Backs the rubber wiper at each end of an actuator's carriage. The wiper, 1 mm thick, is bonded to its outer face and reaches past its edge to the rail.

Datum: centre plane and rail underside, seen from outside.

- End cap behind it: 34.2 wide from z 6.8 to 21.1, then 31 wide up to z 24.8. The plate may not stand out beyond it.
- It also closes two shallow beds in the cap that hold loose spring tabs, at z 12.5, x 11.8 to 18.8.
- Screw: 8 mm, turning at z 16, not to be touched.
- Two M2 pan head screws at x ±9.5, z 12.5 clamp plate and cap to the block.
- An M3 grease nipple or plug at x -8.5, z 22.
- The wiper drags on the rail in both directions and must not fold its backing.
- Quantity: 10,000 a year.

Rubber alone would fold over as the carriage reverses, and screw heads would sink into it. A flat steel plate supports it and gives the heads a hard seat. Pierced and blanked from 0.6 mm DC01, it costs one stroke in each of two stations. It is phosphated so that the rubber bonds.

The outline follows the end cap 0.2 mm inside its edge, so a slightly shifted plate still doesn't stand out. Corners are rounded by 0.4 mm, which spares the die. The plate covers most of each tab bed, enough to keep the tabs in.

The screw passes through a 9 mm hole with 0.5 mm to spare all round. The M2 holes are 2.2 mm and the nipple's is 3.4. That last one leaves 0.9 mm of metal to the top edge, still more than the sheet's thickness, so it can be pierced cleanly.

The part in OpenSCAD (millimetres):

```openscad
// Seal plate, drawn lying flat: y here is the brief's height z, and the face on the end cap is at z = 0.

$fn = 96;

AXIS_Z = 16;                                   // screw axis above the base
M2_CLEAR = 2.2;
M3_CLEAR = 3.4;
ROW_Z = [9.5, 15.5];
ROW_MID = (ROW_Z[0] + ROW_Z[1]) / 2;
BLOCK_TOP_W = 31;
BLOCK_BOTTOM = 6.8;
SHOULDER_Z = 21.1;
BLOCK_EDGE = 0.6;
CAP_SCREW_X = 9.5;
CAP_W = 34.2;
CAP_TOP = 24.8;
CAP_BORE = 9;
NIPPLE_X = 8.5;
NIPPLE_Z = 22;
PLATE_T = 0.6;
PLATE_R = 0.4;
PLATE_INSET = 0.2;
SIDES = [-1, 1];
CAP_SCREWS = [for (s = SIDES) [s * CAP_SCREW_X, ROW_MID]];

eps = 0.01;

function both_sides(half) =
    concat(half, [for (i = [len(half) - 1 : -1 : 0]) [-half[i][0], half[i][1]]]);

// Corners [x, z] of the section that block, end caps and seals share.
function carriage_outline(width, top, inset = 0, bottom = BLOCK_BOTTOM) =
    let (
        flank = width / 2 - inset,
        neck = BLOCK_TOP_W / 2 - inset,
        low = bottom + inset,
        shoulder = SHOULDER_Z - inset
    )
    both_sides([
        [flank - BLOCK_EDGE, low],
        [flank, low + BLOCK_EDGE],
        [flank, shoulder],
        [neck, shoulder],
        [neck, top - inset]
    ]);

// Rounds outer and inner corners alike.
module round_corners(r) {
    offset(r = -r) offset(r = 2 * r) offset(delta = -r) children();
}

module hole(position, d) {
    translate([position[0], position[1], -eps])
        cylinder(d = d, h = PLATE_T + 2 * eps);
}

module plate() {
    difference() {
        linear_extrude(height = PLATE_T)
            round_corners(PLATE_R)
                polygon(carriage_outline(CAP_W, CAP_TOP, PLATE_INSET));
        hole([0, AXIS_Z], CAP_BORE);
        for (p = CAP_SCREWS)
            hole(p, M2_CLEAR);
        hole([-NIPPLE_X, NIPPLE_Z], M3_CLEAR);
    }
}

plate();
```
